The head of a robot's right arm lifts sideways on an axle, and this cover closes its back and holds the axle's rear bearing. Origin: shoulder centre; x outward, y forward along the axle, z up.

- The arm's core ends in a flat face at y -26, with pilot holes for 2.9 mm screws at (x, z) = (-19, -48), (22, -48), (28, 9) and (-20, 14).
- The bearing, 15 x 24 x 5 mm, has its rear face at y -35. It carries 130 N across the axle, 290 N at peak, and 26 N along it.
- A fork's cheek, inner face at y -36, lies round the axle to a radius of 23 mm and covers the space above and inboard of it; the arm lifts 90° against it.
- A sensor bracket needs a flat seat at y -42, 18 mm wide, with two 2.9 mm screws at (33.2, -17.1) and (27.4, -25.3).

20 a year.

The bearing and the cheek leave only 10 mm between the core's face and the fork. I use that depth as a solid plate: it runs from y -26 to -34.8 round the axle and clears the cheek by 1.2 mm.

The bearing is pressed in from behind, 0.06 mm tight, against a 4 mm lip that takes the thrust. At the 290 N peak the seat sees 290 / (24 × 5) = 2.4 MPa, which PETG carries easily, so no metal insert is needed. The seat is bored after printing, because a print alone doesn't hold that fit.

Below the cheek's reach the cover swells into the round shape of the arm and is hollowed inside. A raised block on this part gives the sensor bracket its flat seat and enough depth for two screws. The four fixing screws have their heads at y -29, in counterbores that open to the side where the edge would otherwise leave a thin sliver.

The model, in FreeCAD:

```python
"""Right back cover."""

import math
import FreeCAD as App
import Part
from FreeCAD import Vector

X, Y, Z = Vector(1, 0, 0), Vector(0, 1, 0), Vector(0, 0, 1)
BOTH = (-1, 1)
USUAL = (3.3, 6.2, 2.3)
TIGHT = 0.06
B6802 = (15, 24, 5)
CHEEK_R = 23
CORE_Y, COVER_Y, LIFT_BEARING_Y = 26, 34.8, 35
COVER_SCREWS, COVER_SEAT = ((-19, -48), (22, -48), (28, 9), (-20, 14)), 29
SHOULDER_FLOOR = -56
STRAP_SCREWS = [(x * 5, -37) for x in BOTH]
STRAP_FOOT = 3
SHOULDER_STRAP_Y = -42
SHOULDER_STRAP_TURN = 55
SHOULDER_ROWS = ((-64, -38, 38, -38, 38, 2), (-45, -37, 42, -41, 41, 2.2), (-22, -37, 45, -43, 43, 2.4), (0, -37, 44, -43, 43, 2.4),
                 (15, -34, 39, -41, 41, 2.4), (26, -27, 31, -36, 36, 2.4), (34, -17, 18, -25, 25, 2.3), (37, -7, 7, -11, 11, 2.2))


def polar(radius, angle):
    return radius * math.cos(math.radians(angle)), radius * math.sin(math.radians(angle))


def ring_of(radius, count=4, first=45):
    return [polar(radius, first + 360 * k / count) for k in range(count)]


def hull(y0, y1, *discs):
    """The outline stretched round discs (x, z, radius), given anticlockwise, extruded from y0 to y1."""
    normals = []
    for (u, v, r), (u1, v1, r1) in zip(discs, discs[1:] + discs[:1]):
        normals.append(math.degrees(math.atan2(v1 - v, u1 - u) - math.acos((r - r1) / math.hypot(u1 - u, v1 - v))))

    def rim(disc, angle):
        u, v = polar(disc[2], angle)
        return Vector(disc[0] + u, y0, disc[1] + v)

    edges = []
    for k, disc in enumerate(discs):
        a, b = normals[k - 1], normals[k]
        if disc[2]:
            edges.append(Part.Arc(rim(disc, a), rim(disc, a + (b - a) % 360 / 2), rim(disc, b)).toShape())
        edges.append(Part.LineSegment(rim(disc, b), rim(discs[(k + 1) % len(discs)], b)).toShape())
    return Part.Face(Part.Wire(edges)).extrude(Vector(0, y1 - y0, 0))


def even(rows, count, sizes=4):
    """Rows at even steps, on curves that pass through the given rows and never overshoot them."""
    steps = [math.hypot(b[0] - a[0], max(abs(v - u) for u, v in zip(a[1:sizes + 1], b[1:sizes + 1]))) for a, b in zip(rows, rows[1:])]
    rates = [[(v - u) / h for u, v in zip(a, b)] for a, b, h in zip(rows, rows[1:], steps)]
    slopes = [rates[0], *([2 * p * q / (p + q) if p * q > 0 else 0 for p, q in zip(a, b)] for a, b in zip(rates, rates[1:])), rates[-1]]
    for i in range(count):
        s, k = i * sum(steps) / (count - 1), 0
        while k < len(steps) - 1 and s > steps[k]:
            s, k = s - steps[k], k + 1
        t, h = s / steps[k], steps[k]
        yield [(1 + 2 * t) * (1 - t) ** 2 * a + t * (1 - t) ** 2 * h * p + t * t * (3 - 2 * t) * b + t * t * (t - 1) * h * q
               for a, b, p, q in zip(rows[k], rows[k + 1], slopes[k], slopes[k + 1])]


def section(at, u0, u1, v0, v1, n):
    """A closed section u0 to u1 by v0 to v1; n is its fullness: 2 an ellipse, 6 nearly square."""
    points = []
    for u, v in ring_of(1, 24, 135):
        size = (abs(u) ** n + abs(v) ** n) ** (-1 / n)
        points.append(Vector((u0 + u1 + (u1 - u0) * u * size) / 2, (v0 + v1 + (v1 - v0) * v * size) / 2, at))
    curve = Part.BSplineCurve()
    curve.interpolate(Points=points, PeriodicFlag=True, Parameters=[float(k) for k in range(25)])
    return Part.Wire([curve.toShape()])


def skin(rows, wall=0, count=12):
    """A smooth solid through rows (at, u0, u1, v0, v1, n). With a wall: the room inside it."""
    sections = [section(at, u0 + wall, u1 - wall, v0 + wall, v1 - wall, n) for at, u0, u1, v0, v1, n in even(rows, count)]
    return Part.makeLoft(sections, True, False, False, 8)


def bearing_seat(shape, size, y, lip):
    """A seat with a lead-in, open toward -Y and as deep as the bearing; behind it a lip that bears on the outer ring."""
    r, inner = (size[1] - TIGHT) / 2, size[1] / 2 - 0.14 * (size[1] - size[0])
    at = Vector(0, y, 0)
    shape = shape.cut(Part.makeCylinder(inner, size[2] + lip, at, Y))
    shape = shape.cut(Part.makeCylinder(r, size[2], at, Y))
    return shape.cut(Part.makeCone(r + 0.4, r, 0.4, at, Y))


SHOULDER_STRAP = App.Placement(Vector(0, SHOULDER_STRAP_Y, 0), App.Rotation(X, 90) * App.Rotation(Z, SHOULDER_STRAP_TURN))

# the room inside the cover
outline = [(1 - CORE_Y, -26), (-CORE_Y, -26), (-35, -35), (-35, SHOULDER_FLOOR), (1 - CORE_Y, SHOULDER_FLOOR)]
points = [Vector(-60, y, z) for y, z in outline]
room = Part.Face(Part.makePolygon(points + points[:1])).extrude(Vector(120, 0, 0))
room = skin(SHOULDER_ROWS, 3).common(room)
for x, z in COVER_SCREWS:
    room = room.cut(hull(-50, 50, (x, z, 4.2), (x * 1.6, z * (1.1 if z < 0 else 1.6), 5)))

# the head of the arm, behind its core
cover = skin(SHOULDER_ROWS).common(Part.makeBox(120, 60 - CORE_Y, 160, Vector(-60, -60, -80)))
cover = cover.cut(hull(-60, -COVER_Y, (0, 0, CHEEK_R + 1.5), (60, -5, 0), (60, 60, 0), (-60, 60, 0), (-60, -42, 0)))

# the strap's seat
depth = -(SHOULDER_STRAP_Y + CORE_Y + 1)
seat = Part.makeBox(18, 15, depth, Vector(-9, -42, -depth))
seat = seat.makeFillet(3, [e for e in seat.Edges if e.BoundBox.ZLength > 1])
cover = cover.fuse(seat.transformed(SHOULDER_STRAP.toMatrix()))
cover = cover.cut(room)

clear, head, pilot = USUAL
for x, z in COVER_SCREWS:  # open counterbores
    cover = cover.cut(Part.makeCylinder(clear / 2, COVER_SEAT - CORE_Y, Vector(x, -COVER_SEAT, z), Y))
    cover = cover.cut(hull(-60, -COVER_SEAT, (x, z, head / 2), (2 * x, z * (1.17 if z < 0 else 2), head / 2)))

strap = Part.makeBox(20, 26, 5, Vector(-10, -46, 0))
cover = cover.cut(strap.transformed(SHOULDER_STRAP.toMatrix()))
for x, y in STRAP_SCREWS:
    cover = cover.cut(Part.makeCylinder(pilot / 2, 11, SHOULDER_STRAP.multVec(Vector(x, y, STRAP_FOOT)), Y))

cover = bearing_seat(cover, B6802, -LIFT_BEARING_Y, 5)

result = cover.removeSplitter()
Part.show(result)
```
